Design the shaft that joins a tow tractor's drive wheel to its crown gear; 120 are needed a year. Along the axle from the tyre's middle, the wheel's hub occupies −24 to 19.25 mm, the first bearing's inner ring 19.25 to 36.25, the gear's hub 41.25 to 95.75 and the second inner ring 95.75 to 112.75. The rings' bores are 35 mm, the gear's 35.03 and the wheel hub's 35.05, so that gear and hub slide on. It passes 125 N m steadily and 374 N m at peak, at up to 107 rpm, under a wheel load of about 3 kN. The gear end runs in oil. For service the shaft must leave through a 72 mm bore on the wheel side, with its first bearing on it, and the wheel's hub must come off alone.

The gap between the first bearing and the gear fixes the layout: a collar 5 mm wide and 44 mm across. Hub and first bearing are clamped against it from one end, gear and second bearing from the other, so either side opens alone. The collar also passes the 72 mm bore.

Each end has an M10 thread for a clamping bolt and stops 0.5 mm short of the stack, so that the bolt's washer bears on the hub or ring and not on the shaft.

The shaft is turned from quenched and tempered 42CrMo4, with its 35 mm seats ground 0.02 mm over size for the bearings. Round-ended key slots, 10 mm wide and 5 deep, are 36 mm long for the hub and 50 for the gear.

Counting only the 30 mm left under a slot, and the thread's bore, peak torque gives 71 MPa of shear.

Both seats meet the collar in a radius of 0.4 mm. A grinding wheel can't cut a square corner, and one would be a notch just where the wheel load bends the shaft at every turn. The bearing's rounded edge and the 0.5 mm chamfer in the gear's bore clear the radius.

The part in build123d (millimetres):

```python
"""Wheel shaft. It goes in and out through the 72 mm bore on the wheel side, with its first bearing and both keys.

z runs along the axle from the tyre's middle; the sizes named _Y are places on it.
"""

from build123d import *

BEARING_30207 = (35, 72, 18.25, 17, 15)  # bore, outside, width in all, of the inner and of the outer ring
TIGHT = 0.02
SEAT_35 = 35 + TIGHT
WEB_Y = (-24, -12)
CUP_Y = 18
CONE_Y = CUP_Y + BEARING_30207[2] - BEARING_30207[3]  # the wheel's hub bears on the first inner ring here
SHAFT_COLLAR, COLLAR_Y = (44, 5), CUP_Y + BEARING_30207[2]  # hub and crown gear are each clamped against it from their own end
FAR_CUP_Y = 114
CROWN_Y = (COLLAR_Y + SHAFT_COLLAR[1], FAR_CUP_Y - BEARING_30207[2])  # its hub fills the room between the collar and the far inner ring
SHAFT_END_Y = CROWN_Y[1] + BEARING_30207[3]
PITCH = {3: 0.5, 4: 0.7, 5: 0.8, 6: 1, 8: 1.25, 10: 1.5, 12: 1.75, 16: 2}
KEYS = {12: (4, 4, 2.5, 1.8), 14: (5, 5, 3, 2.3), 20: (6, 6, 3.5, 2.8), 22: (6, 6, 3.5, 2.8), 19: (6, 6, 3.5, 2.8), 25: (8, 7, 4, 3.3), 35: (10, 8, 5, 3.3)}  # DIN 6885: width, height, depth in shaft and in hub
UP = (0, 0, 1)
DOWN = (0, 0, -1)
AHEAD = (1, 0, 0)
BASE = (Align.CENTER, Align.CENTER, Align.MIN)
CUT = Mode.SUBTRACT


def boss(d, points, length, way=UP, mode=Mode.ADD):
    with Locations(*[Plane(p, z_dir=way).location for p in points]):
        Cylinder(d / 2, length, align=BASE, mode=mode)


def drill(d, points, depth, way=DOWN):
    boss(d, points, depth, way, CUT)


def blind_tap(d, points, depth, way=DOWN):
    """A thread with the tap drill's run-out behind it."""
    drill(d, points, depth, way)
    drill(round(d - PITCH[d] + 0.01, 1), points, depth + 3 * PITCH[d], way)


def section(points):
    """A half section for revolving about z, from (diameter, z) corners."""
    return Plane.XZ * Face(Wire.make_polygon([(d / 2, z) for d, z in points]))


def steps(start, rows):
    """Corners of a stepped outline, from rows of (diameter, z at which it ends)."""
    ends = [start, *(z for _, z in rows)]
    return [(d, z) for (d, end), begin in zip(rows, ends) for z in (begin, end)]


def lead_in(part, size, *rims):
    """Chamfers the round edges at these (diameter, z), or (diameter, x, y, z) off the axis."""
    circles = part.edges().filter_by(GeomType.CIRCLE)
    chamfer([e for e in circles if any(abs(2 * e.radius - d) < 0.001 and (e.arc_center - Vector([0, 0, *centre][-3:])).length < 0.001 for d, *centre in rims)], size)


def key_shape(d, z, length):
    """A round-ended key as it lies in a shaft, on its +x side."""
    width, height, depth, _ = KEYS[d]
    with BuildPart() as key:
        with BuildSketch(Plane((d / 2 - depth, 0, z), UP, AHEAD)):
            SlotOverall(length, width)
        extrude(amount=height)
    return key.part


CROWN_KEY = (35, sum(CROWN_Y) / 2, 50)  # shaft, middle, length
HUB_KEY = (35, (WEB_Y[0] + CONE_Y) / 2, 36)
SHAFT_Y = (WEB_Y[0] + 0.5, SHAFT_END_Y - 0.5)  # both ends stop short of their washers
COLLAR_ROOT = 0.4  # radius where the ground seats meet the collar; the bearing's rounded edge and the gear's 0.5 chamfer clear it

start, end = SHAFT_Y
with BuildPart() as shaft:
    revolve(section([(0, start), *steps(start, [(SEAT_35, COLLAR_Y), (SHAFT_COLLAR[0], CROWN_Y[0]), (SEAT_35, end)]), (0, end)]), Axis.Z)
    lead_in(shaft, 1, (SEAT_35, start), (SEAT_35, end))
    fillet([e for e in shaft.edges().filter_by(GeomType.CIRCLE) if abs(2 * e.radius - SEAT_35) < 0.001 and COLLAR_Y - 1 < e.arc_center.Z < CROWN_Y[0] + 1], COLLAR_ROOT)
    add([key_shape(*CROWN_KEY), key_shape(*HUB_KEY)], mode=CUT)
    blind_tap(10, [(0, 0, end)], 24)
    blind_tap(10, [(0, 0, start)], 24, UP)

result = shaft.part
```
